- One of two equal fingers that form the forked jaw of an underwater gripper; a single finger closes between them.
- Datum: the jaw's pivot. x runs to the fingertip, y towards the other jaw, whose pivot is at y = 28 mm.
- A 2 mm steel lever lies flat against the finger and reaches to x = 34.5 mm. M3 bolts join them at (14, 2.5) and (28, 3).
- A post 10 mm across ties the two fingers together, with an M3 screw at (40, 3.5).
- The pivot pin's clip and head need 4.5 mm of radius free.
- It must hold wet, round or uneven objects up to 75 mm across.
- Worst load: 25 N at x = 120 mm, all on one finger.
- Used in fresh water and the sea, and knocked against rock and steel.
- 200 a year.

A finger that is knocked against rock and steel should be tough, and hold its shape when wet. Acetal does both. It is softer than metal, but harder than rubber or a cable's jacket, and its edges can mark these and paint. The shape is flat, so it is routed from plate to a thickness of 12 mm.

The gripping face is a hollow curve of 99 mm radius with a hooked tip, so a round object is drawn in and not squeezed out. Eight scallops, 2 mm deep, give edges that bite on slippery surfaces. Their 4.6 mm radius lets an ordinary cutter pass.

The back curves with the face, and the finger is thinnest against its load near x = 75 mm. About 8.5 mm is left there under a scallop, and 25 N at the tip gives 8 MPa (25 x 45 / (12 x 8.5² / 6)), far below what acetal bears.

The root starts at x = 7 mm, clear of the pivot's clip. Three 3.2 mm holes take the bolts and the post's screw. The outline's edges are rounded to 1 mm on both faces.

CAD program (CadQuery, mm):

```python
"""Outer finger."""

import math
import cadquery as cq

FINGER_T = 12
FINGER_EDGE = 1
FINGER_BOLTS, FINGER_POST = [(14, 2.5), (28, 3)], (40, 3.5)  # from the pivot
TEETH_CENTRE, TEETH_R, TEETH_FROM, TOOTH_STEP, TOOTH_LAND, TEETH = (58, 108.5), 99, -102, 5.6, 1.2, 9


def polar(r, angle):
    return (r * math.cos(math.radians(angle)), r * math.sin(math.radians(angle)))


def on_teeth(a):
    return tuple(c + v for c, v in zip(TEETH_CENTRE, polar(TEETH_R, a)))


outline = (
    cq.Workplane("XY")
    .moveTo(7, -4.5)
    .lineTo(33, -4.5)
    .radiusArc((129, 24.5), -172)
    .lineTo(124, 31)
    .lineTo(113.5, 29)
    .radiusArc(on_teeth(TEETH_FROM + (TEETH - 1) * TOOTH_STEP), 6)
)
for k in reversed(range(TEETH - 1)):
    angle = TEETH_FROM + k * TOOTH_STEP
    outline = outline.radiusArc(on_teeth(angle + TOOTH_LAND), 4.6).lineTo(*on_teeth(angle))
finger = outline.lineTo(7, 12).close().extrude(FINGER_T)

# upright corners: x, y, fillet
for x, y, r in [(7, -4.5, 2), (129, 24.5, 2.5), (124, 31, 3), (113.5, 29, 2), (7, 12, 2)]:
    finger = finger.edges(cq.selectors.NearestToPointSelector((x, y, FINGER_T / 2))).fillet(r)

result = (
    finger.faces("|Z").edges().fillet(FINGER_EDGE)
    .faces(">Z").workplane(origin=(0, 0, FINGER_T))
    .pushPoints(FINGER_BOLTS + [FINGER_POST])
    .hole(3.2)
)
```
